Small two-stage planetary reducer for a 12 N m screwdriver spindle; the same planet serves both stages, three in each.

- Sun: module 0.5, 20° pressure angle, 15 teeth, profile shift +0.15.
- Fixed ring: 63 teeth, shift -0.15 in the same system.
- Planet centres 9.75 from the sun's axis.
- Each planet turns on a drawn-cup needle bearing, 8 outside and 8 long, pressed into it.
- Hard plates above and below stand 8.4 apart.
- Load at 12 N m: 205 N at each of the two meshes, so every tooth bends both ways.
- Speed against the carrier: up to 8,200 rpm in the fast stage, 1,600 in the loaded one.
- Grease for life. The ring is pushed over the planets at assembly.
- 3,600 a year.

A centre distance of 9.75 mm at module 0.5 with a 15-tooth sun gives 24 teeth. A shift of -0.15 cancels the sun's +0.15 and keeps the centres standard.

Teeth carry 205 N over 8 x 0.5 mm, 51 MPa; a form factor of about 3 makes it some 155 MPa, reversing. Case-hardened 16MnCr5 gives a hard flank with a tough core. The blank is turned from bar and hobbed, and the bore is ground after hardening.

The bore is 7.98 mm, under size to grip the thin bearing cup, which takes its roundness from it. Between bore and tooth root 1.3 mm of wall remains.

The face is 8 mm, as long as the bearing, with 0.2 mm of play to each plate. Both ends of the teeth are chamfered so that they find the ring's teeth.

The part in CadQuery (millimetres):

```python
"""Planet."""

import math
import cadquery as cq

LEAD = 0.3
MODULE = 0.5
PLANET_TEETH = 24
SHIFT = 0.15
BACKLASH = 0.04
FACE = 8
NEEDLE_D = 8
TOOTH_LEAD = 0.5
PLANET_BORE = NEEDLE_D - 0.02


def polar(r, angle):
    return r * math.cos(math.radians(angle)), r * math.sin(math.radians(angle))


def flank(teeth, shift, thinner, root, tip):
    """Radius and half angle of an involute tooth, from root to tip."""
    pitch, involute = MODULE * teeth / 2, lambda t: math.tan(t) - t
    base = pitch * math.cos(math.radians(20))
    half = (MODULE * (math.pi / 2 + 2 * shift * math.tan(math.radians(20))) - thinner) / (2 * pitch) + involute(math.radians(20))
    low, high = pitch + MODULE * (shift - root), pitch + MODULE * (shift + tip)
    radii = [base, (base + high) / 2, high]
    return [(low, math.degrees(half))] + [(r, math.degrees(half - involute(math.acos(base / r)))) for r in radii]


def tooth_points(teeth, shift, thinner=BACKLASH, root=1.25, tip=1.0):
    side = flank(teeth, shift, thinner, root, tip)
    return [[[polar(r, 360 * k / teeth + way * half) for r, half in side[::-way]] for way in (-1, 1)] for k in range(teeth)]


def gear(teeth, shift):
    """Outline of a spur gear with a tooth on +x, its flanks as arcs."""
    points = tooth_points(teeth, shift)
    outline = cq.Workplane("XY").moveTo(*points[-1][1][-1])
    for rise, fall in points:
        outline = (
            outline.lineTo(*rise[0])
            .lineTo(*rise[1])
            .threePointArc(rise[2], rise[3])
            .lineTo(*fall[0])
            .threePointArc(fall[1], fall[2])
            .lineTo(*fall[3])
        )
    return outline.close()


def tip_diameter(teeth, shift):
    return MODULE * (teeth + 2 + 2 * shift)


def lead_teeth(body, teeth, shift, high):
    """Chamfers the teeth at both ends, so that they find their mesh."""
    blank = (
        cq.Workplane("XY")
        .circle(tip_diameter(teeth, shift) / 2 + 0.1)
        .extrude(high)
        .faces("|Z")
        .edges()
        .chamfer(TOOTH_LEAD + 0.1)
    )
    return body.intersect(blank)


planet = gear(PLANET_TEETH, -SHIFT).extrude(FACE)
planet = lead_teeth(planet, PLANET_TEETH, -SHIFT, FACE)
planet = (
    planet.faces(">Z")
    .workplane(origin=(0, 0, FACE))
    .cskHole(PLANET_BORE, PLANET_BORE + 2 * LEAD, 90)
)

result = planet
```
